A 3.5 t vehicle is lifted by crane on four swivel rings, two on each long side. Behind each ring the body needs an anchor. Design that anchor.

- The ring has an M24 x 3 stud, 38 mm long under an 86 mm collar. The collar sits on the outside of a 3.04 mm side skin with a 26 mm hole.
- Datum: the stud's axis, which is horizontal, and the skin's inner face.
- A cross wall of 6.35 mm plate stands square to the skin, its face 38.1 mm from the axis. Skin and wall are both weldable steel.
- Free room: 85 mm above the axis and 78 mm below it.
- Load: two rings may carry everything, so 17 kN upward, acting 108 mm outside the skin.
- Indoor use, painted with the body.
- 48 a year.

The upward pull acts outside the skin, so it tries to lever the ring off: 17 kN × 108 mm = 1.84 kN m. The ring tips about the upper edge of the steel behind the skin, 38.1 mm from the axis (the 86 mm collar reaches 5 mm past it, onto bare skin). That puts 1.84 / 0.0381 = 48 kN of tension on the stud. Thin skin can't hold such a thread, so a solid block sits behind it.

I saw it from 76.2 mm square bar in structural steel S355, 50.8 mm long. Half the bar's width is 38.1 mm, so with the thread in the middle the block lies flat against the cross wall and can be welded to it and to the skin. It also fits the room above and below.

The M24 thread goes right through. The stud engages 38 − 3 = 35 mm, about 1.5 diameters, which puts roughly 37 MPa of shear on the threads. At least 26 mm of steel is left round the hole. Sawing and one tapped hole are all the work it needs.

The part in CadQuery (millimetres):

```python
"""Hoist block. z runs outward along the stud's axis; the skin's inner face is at z = 50.8."""

import cadquery as cq

HOIST_BLOCK, HOIST_DEEP = 76.2, 50.8

result = (
    cq.Workplane("XY")
    .rect(HOIST_BLOCK, HOIST_BLOCK)
    .extrude(HOIST_DEEP)
    .faces(">Z")
    .workplane(origin=(0, 0, HOIST_DEEP))
    .hole(24)
)
```
